A mower's plastic cover meets its body along one flat seam. Design the seal that keeps rain and grass dust out.

- The rim is 2.5 mm wide, and screws hold it 2 mm above the body.
- The body is two mouldings, which butt together at y −118. Their upright corners there, at x ±162, are rounded: 4 mm on the front one, 6 mm on the rear one.
- Rim outline, x from the middle line and y to the rear from the rear axle: front edge at y −365, straight to x ±72; full curved corners (Bezier handles at 0.66) to x ±213 at y −212; elliptic corners to x ±178 at y −177. This joins a rectangle, x ±162.5, back to y 42.5, corners 6 mm.
- The seal stays with the cover when that is lifted off.
- Its push also keeps two snap catches at the cover's corners from rattling.
- It must not show outside the rim.
- Outdoor use; 6,000 a year.

The gap is fixed at 2 mm, so the seal has to be thicker than that and soft enough for the screws to close. Closed-cell foam 3 mm thick is squeezed by a third. That takes up unevenness in three large mouldings and gives the steady push the catches need. Closed cells also keep it from soaking up water.

I cut it as one closed ring from self-adhesive sheet with a steel-rule die. A strip laid by hand would leave a butt joint to leak. The ring wastes the sheet inside it, which I accept for one piece that goes on in one step.

The outer edge lies 0.7 mm inside the rim, and from the side it shows as a dark line in the 2 mm gap. Die-cut foam laid by hand can stray by 0.5 mm; from only 0.2 mm inside, it would then stand 0.3 mm outside the rim. At 3.5 mm wide the foam covers the other 1.8 mm of the rim and stands 1.7 mm past its inner edge.

The foam alone can't close the joint between the body's two mouldings. Their corners of 4 mm and 6 mm leave a notch that is still 0.5 mm wide at the foam's inner edge, x ±158.3, so dust and spray can pass under it. I ask the body's designer to bring those corners down to a 1 mm radius at the seam, before the moulds are cut. The notch then ends at x ±161, and for 1 mm inside that the rim presses the foam onto solid plastic.

The part in CadQuery (millimetres):

```python
"""Cover seal."""

import cadquery as cq

SEAL_T = 3
SEAL_W = 3.5
SEAL_INSET = 0.7  # inside the rim's edge, as foam laid by hand can stray by 0.5
HOOD_PLAN = (-365, 72, 213, -212, -177, 178)
HOOD_FULL = 0.66
HUMP_HALF = 162.5
HUMP_FRONT = -260
COVER_REAR = 42.5


def inset(plan, by):
    front, flat, half, widest, rear, rear_flat = plan
    return front + by, flat, half - by, widest, rear - by, rear_flat


def corner(a, c, b, k):
    """Bezier points from a to b, pulled towards the corner c."""
    toward = lambda p: (p[0] + (c[0] - p[0]) * k, p[1] + (c[1] - p[1]) * k)
    return [a, toward(a), toward(b), b]


def outline(plan, full=0.552):
    """A plan as a closed wire; full = 0.552 gives elliptic corners."""
    front, flat, half, widest, rear, rear_flat = plan
    return (
        cq.Workplane("XY")
        .moveTo(-flat, front)
        .lineTo(flat, front)
        .bezier(corner((flat, front), (half, front), (half, widest), full))
        .bezier(corner((half, widest), (half, rear), (rear_flat, rear), 0.552))
        .lineTo(-rear_flat, rear)
        .bezier(corner((-rear_flat, rear), (-half, rear), (-half, widest), 0.552))
        .bezier(corner((-half, widest), (-half, front), (-flat, front), full))
        .close()
    )


def seal_edge(by):
    """The cover's outline on the seam, by inside it, as thick as the seal."""
    hump = (
        cq.Workplane("XY")
        .center(0, (COVER_REAR + HUMP_FRONT) / 2)
        .rect(2 * (HUMP_HALF - by), COVER_REAR - HUMP_FRONT - 2 * by)
        .extrude(SEAL_T)
        .edges("|Z")
        .fillet(6)
    )
    return outline(inset(HOOD_PLAN, by), HOOD_FULL).extrude(SEAL_T).union(hump)


result = seal_edge(SEAL_INSET).cut(seal_edge(SEAL_INSET + SEAL_W))
```
